On a small balcony, 2.6 m above a hall floor, a dropped tool or a slipping foot must not go under the railing. Design the board that stops them.

It stands on a steel deck between two square steel posts, whose inner faces are 890 mm apart. Each post is 45 mm wide. The lowest rail is a 36 mm tube with its centre 250 above the deck. Standards for such platforms ask for at least 100 mm of height and almost no gap at the deck.

Expect kicks and a person's foot leaning on it, say 500 N in the middle. The balcony moves with a training cabin, indoors. Hands and shins will touch the part. Two a year.

A plain plate fills the gap between the posts: 890 mm long, 150 high and 4 thick. The height is half as much again as the standard's 100, and still leaves 82 mm to the underside of the lowest rail.

With 500 N in the middle, the moment is 500 x 890 / 4 = 111,000 Nmm. Bent across its thickness, the plate has 150 x 4² / 6 = 400 mm³, which would mean 278 MPa if its ends were free to turn. Welded to both posts, it sees about half, 139 MPa, below the yield of S235.

I cut it by laser. It stands directly on the deck, so no gap remains. Its edges are broken by 0.3 mm, because people brush against them, and it is painted with the railing. The model shows them sharp: they are broken by hand on both faces, after cutting and before welding.

The model, in CadQuery:

```python
"""Toe board, drawn lying flat: X runs from post to post, Y is up, and the edge at y = -75 stands on the deck."""

import cadquery as cq

FASCIA_T = 4
BALCONY_W = 1000
POST = 45
TOE_BOARD_H = 150

length = BALCONY_W - 2 * POST - 20
thickness = FASCIA_T

result = cq.Workplane("XY").box(length, TOE_BOARD_H, thickness, centered=(True, True, False))
```
